This upright shaft holds a sander's interchangeable spindles, and strokes with the quill round it. Distances run down from its top end, at the top of the stroke.

- Spindles: B18 short taper, 17.78 mm at the top end, 32 long. Their M24 x 1.5 nut reaches down to 14.
- Lock: a 2 mm fork with a 21.3 mm throat grips the shaft at 26 to 28.
- Bearings: 6205 at 34 to 49, 6204 at 174 to 188.
- Spacer, 17.03 bore, at 188 to 249; worm, 17 bore, at 249 to 279, with a 5 x 5 x 20 key; M16 x 1.5 nut below it.
- Drive: a 6 x 11 x 14 splined bronze bush at 328 to 350, over a closed 15 mm bore full of oil, 389 deep. The shaft slides 38.1 mm in it, and must not be guided by it.
- 1,720 rpm; 10 N m at starting.
- Side push and drag, 60 N each, up to 127 mm above the top end.
- 1,500 a year.

Bearings, spacer and worm are slid on from the two ends, so the shaft is thickest in the middle, at 30 mm. It steps down to 25 and M24 above, and to 20, 17, M16 and the spline below. It is turned from toughened 42CrMo4; bearing seats and socket are ground.

The taper socket is 35 mm deep, 3 more than the shank, so a spindle seats on its cone. That leaves a 2.4 mm wall at the thread's relief. Push and drag together are 85 N, which gives 85 × 141 / 650 = 18 MPa there.

Two flats, 21 mm apart, take the lock.

The spline is 0.25 mm under size, so the bush doesn't act as a third bearing, and it is induction hardened to slide on bronze. The tail would pump like a piston in its closed bore. A 5.5 mm hole up its middle, with two cross holes, lets the oil in and out. Starting torque stresses the hollow root to 10,000 / 202 = 50 MPa, before the cross holes' notch effect.

The part in CadQuery (millimetres):

```python
"""Main shaft. Drawn at its height in the machine: splined tail, M16 x 1.5, worm seat, bearing seats, M24 x 1.5 nose with a B18 socket."""

from math import asin, cos, degrees, pi, radians, sin
import cadquery as cq

SIDES = (1, -1)
DRILL_POINT = 0.3  # its length, in diameters
KEY = 5
KEY_DEPTH = 3
WORM_KEY_L = 20
STUB_TOP = 618
STUB_D = 25
SPLINES, SPLINE_ROOT, SPLINE_D, SPLINE_W, SPLINE_PLAY = 6, 11, 14, 3, 0.25  # ISO 14, 6 x 11 x 14; the play comes off the shaft
SPLINE_BUSH_L = 22
WORM_L = 30
WORM_BORE = 17
WHEEL_Z = 682
QUILL_Z = 756
QUILL_TOP = 914
CARRIER_SPIGOT_H = 2
LOWER_BEARING_Z = QUILL_Z + CARRIER_SPIGOT_H
UPPER_BEARING_Z, TAIL_Z = 897, STUB_TOP - SPLINE_BUSH_L
SHAFT_D = 30
FINE_PITCH = 1.5
UPPER_BEARING, LOWER_BEARING = (25, 52, 15), (20, 47, 14)  # 6205 and 6204: bore, outside, width
SEAT_OVER, LAND_D, RELIEF_L, RELIEF_UNDER = 0.01, 24.95, 2, 0.6  # k5 seats; what the bearings pass over; grinding reliefs
RING_GROOVE_D = 23.9
RING_GROOVE_W = 1.3
NOSE_Z, NOSE_D, NOSE_L, LOCK_FLATS = 946, 24, 17, 21  # M24 x 1.5
TAPER_D, TAPER, TAPER_L = 17.78, 0.05, 32  # B18 short taper
CAP_T = 4
CAP_TOP = QUILL_TOP + CAP_T


def polar(radius, angle):
    return radius * cos(radians(angle)), radius * sin(radians(angle))


def turned(profile):
    """Revolves (diameter, z) points about the z axis."""
    points = [(d / 2, z) for d, z in profile]
    return cq.Workplane("XZ").polyline(points).close().revolve(360, (0, 0, 0), (0, 1, 0))


def thread_end(size, shoulder, end, pitch):
    """(diameter, z) points from a shoulder to a threaded end: relief, thread and chamfer."""
    way = 1 if end > shoulder else -1
    core, relief = round(size - 1.4 * pitch, 1), shoulder + way * round(1.7 * pitch)
    return [(core, shoulder), (core, relief), (size, relief), (size, end - way * (size - core) / 2), (core, end)]


def bearing_seat(z, width):
    """(diameter, z) points going up from a shoulder: grinding relief, seat of a 25 mm bearing, groove of its retaining ring."""
    seat, groove = STUB_D + SEAT_OVER, z + width
    return [(STUB_D - RELIEF_UNDER, z), (STUB_D - RELIEF_UNDER, z + RELIEF_L), (seat, z + RELIEF_L), (seat, groove),
            (RING_GROOVE_D, groove), (RING_GROOVE_D, groove + RING_GROOVE_W), (LAND_D, groove + RING_GROOVE_W)]


WORM_Z = WHEEL_Z - WORM_L / 2
TAIL_D, THREAD_Z, WORM_SEAT_Z, SOCKET_L = SPLINE_D - SPLINE_PLAY, WORM_Z - 8, WORM_Z + 4, TAPER_L + 3
SOCKET = [(TAPER_D, NOSE_Z), (TAPER_D - TAPER * SOCKET_L, NOSE_Z - SOCKET_L)]
SHOULDER_Z, FLATS_Z, SPLINE_TOP = LOWER_BEARING_Z + LOWER_BEARING[2], (CAP_TOP - 1.5, CAP_TOP + 4.5), THREAD_Z - 1
SPLINE_FLANK = 180 / SPLINES  # a groove's flanks lean so far, which makes each tooth's two sides parallel
SPLINE_FLOOR, SPLINE_FLOOR_HALF = polar((SPLINE_ROOT - SPLINE_PLAY) / 2, SPLINE_FLANK - degrees(asin((SPLINE_W - SPLINE_PLAY) / (SPLINE_ROOT - SPLINE_PLAY))))
OIL_WAY_D, OIL_WAY_MOUTH, OIL_HOLE_D, OIL_HOLES_Z = 5.5, 7, 2.5, (SPLINE_TOP - 10, SPLINE_TOP - 3)

worm_seat, lower = WORM_BORE - 0.02, LOWER_BEARING[0]
tail = [(0, TAIL_Z + OIL_WAY_MOUTH * cos(pi / 6)), (OIL_WAY_MOUTH, TAIL_Z), (TAIL_D - 2, TAIL_Z), (TAIL_D, TAIL_Z + 1), (TAIL_D, THREAD_Z)]
groove = (
    cq.Workplane("YZ", origin=(SPLINE_FLOOR, 0, TAIL_Z))
    .slot2D(2 * (SPLINE_TOP - TAIL_Z), 2 * SPLINE_FLOOR_HALF, 90)
    .extrude(SPLINE_W, taper=-SPLINE_FLANK)
)
shaft = turned([
    *tail, *thread_end(16, WORM_SEAT_Z, THREAD_Z, FINE_PITCH)[3::-1],
    (worm_seat, WORM_SEAT_Z), (worm_seat, LOWER_BEARING_Z + 0.5), (lower - 1, LOWER_BEARING_Z + 0.5), (lower + SEAT_OVER, LOWER_BEARING_Z + 1.5),
    (lower + SEAT_OVER, SHOULDER_Z - RELIEF_L), (lower - RELIEF_UNDER, SHOULDER_Z - RELIEF_L), (lower - RELIEF_UNDER, SHOULDER_Z),
    (26, SHOULDER_Z), (26, SHOULDER_Z + 2), (SHAFT_D, SHOULDER_Z + 4), (SHAFT_D, UPPER_BEARING_Z), *bearing_seat(UPPER_BEARING_Z, UPPER_BEARING[2]),
    (LAND_D, NOSE_Z - NOSE_L), *thread_end(NOSE_D, NOSE_Z - NOSE_L, NOSE_Z, FINE_PITCH), *SOCKET, (0, NOSE_Z - SOCKET_L),
])

# a seat for a parallel key on the +x side
keyseat = (
    cq.Workplane("YZ", origin=(WORM_BORE / 2 - KEY_DEPTH, 0, WHEEL_Z))
    .slot2D(WORM_KEY_L, KEY, 90)
    .extrude(KEY)
)
shaft = shaft.cut(keyseat)

for i in range(SPLINES):
    shaft = shaft.cut(groove.rotate((0, 0, 0), (0, 0, 1), SPLINE_FLANK + i * 360 / SPLINES))

# the oil under the tail passes in and out through it
oil_way = turned([(0, TAIL_Z), (OIL_WAY_D, TAIL_Z), (OIL_WAY_D, SPLINE_TOP), (0, SPLINE_TOP + DRILL_POINT * OIL_WAY_D)])
oil_holes = (
    cq.Workplane("XZ")
    .pushPoints([(0, z) for z in OIL_HOLES_Z])
    .circle(OIL_HOLE_D / 2)
    .extrude(TAIL_D, both=True)
)
shaft = shaft.cut(oil_way).cut(oil_holes)

# flats for the lock
flats = (
    cq.Workplane("XY", origin=(0, 0, FLATS_Z[0]))
    .pushPoints([(side * (LOCK_FLATS / 2 + NOSE_D) / 2, 0) for side in SIDES])
    .rect(NOSE_D - LOCK_FLATS / 2, 2 * NOSE_D)
    .extrude(FLATS_Z[1] - FLATS_Z[0])
)
shaft = shaft.cut(flats)

result = shaft
```
